This plate carries the rating label on the front of a moulded case breaker, and keeps the trip button from falling out.

Take the middle of the case's front as datum, in mm, with x along the case and z across. The plate's seat lies 2.5 below the front. The handle's hood stands on a block that fills the front from x −51.8 to 33.8 and from z 0.3 to the case's −z edge. Two panel screws at x ±71, z 0 sit in 8.6 mm bores that must stay reachable. The case is 76.6 wide here.

The button stands at x −56, z 18. Its top is 7 in diameter and rises 2.5 above a 9.4 flange. A spring presses the flange outward with about 2.4 N (0.79 N/mm × 3 mm). It is pushed with a pen at the yearly service, and must not trip from a casual knock.

Cabinet air is up to 40 °C. Quantity: 30,000 a year.

The hood's block takes half the front's width, so the plate becomes a U around it, with 0.2 mm to spare at each end. The long side stays flat and 35 mm wide for the label. The plate stops at x ±64, 2.7 mm short of the panel screws' bores.

It is 2.5 mm thick, which fills its seat and ends level with the button's top. A thinner plate would leave the button standing proud, where a knock could trip the breaker.

The button's hole is 7.4 mm, so there is 0.2 mm of play all round and 1 mm of flange caught behind the edge. That is ample for 2.4 N.

Two countersunk ST2.9 screws at x ±58, z 0 hold it, one beyond each end of the hood. I injection mould it in flame-retardant polycarbonate, which is tough enough for a part that people touch. It parts at its underside and is gated on the long edge.

The model, in FreeCAD:

```python
"""Face cover. Carries the label and keeps the trip button in.

The origin lies in the middle of the case's rear face, 103 behind the front.
X runs along the case, Y toward the front and Z across.
"""

import FreeCAD as App
import Part
from FreeCAD import Vector

WIDTH = 77
DEPTH = 103
GAP = 0.2
POLE = 18
PANEL_T = 2.5  # the plate's thickness
FACE_L, FACE_W, FACE_Y = 128, 71, DEPTH - PANEL_T
FACE_SCREWS = [(-58, 0), (58, 0)]  # (X, -Z)
SINK_D = 6.3
LEVER = Vector(-9, 51, 0)
BUTTON_X = -56
BUTTON_D = 7
BACK = Vector(0, -1, 0)


def rounded_box(length, width, x, z, y, thickness):
    """Box centred on (x, z), from depth y, with its corners along Y rounded."""
    box = Part.makeBox(length, thickness, width,
                       Vector(x - length / 2, y, z - width / 2))
    corners = [e for e in box.Edges if e.BoundBox.YLength > thickness / 2]
    return box.makeFillet(2, corners)


# The face cover's outline, which goes round the handle's hood.
cover = rounded_box(FACE_L, FACE_W, 0, 0, FACE_Y, PANEL_T)
hood = rounded_box(86, WIDTH, LEVER.x, 0.5 - WIDTH / 2, FACE_Y - 1, PANEL_T + 2)
cover = cover.cut(hood)

# Trip button
cover = cover.cut(Part.makeCylinder(BUTTON_D / 2 + GAP, PANEL_T + 2,
                                    Vector(BUTTON_X, DEPTH + 1, POLE), BACK))

# Countersunk screws, 90 degrees
for x, y in FACE_SCREWS:
    cover = cover.cut(Part.makeCylinder(1.6, PANEL_T + 2,
                                        Vector(x, DEPTH + 1, -y), BACK))
    cover = cover.cut(Part.makeCone(SINK_D / 2, 0, SINK_D / 2,
                                    Vector(x, DEPTH, -y), BACK))

result = cover
Part.show(result)
```
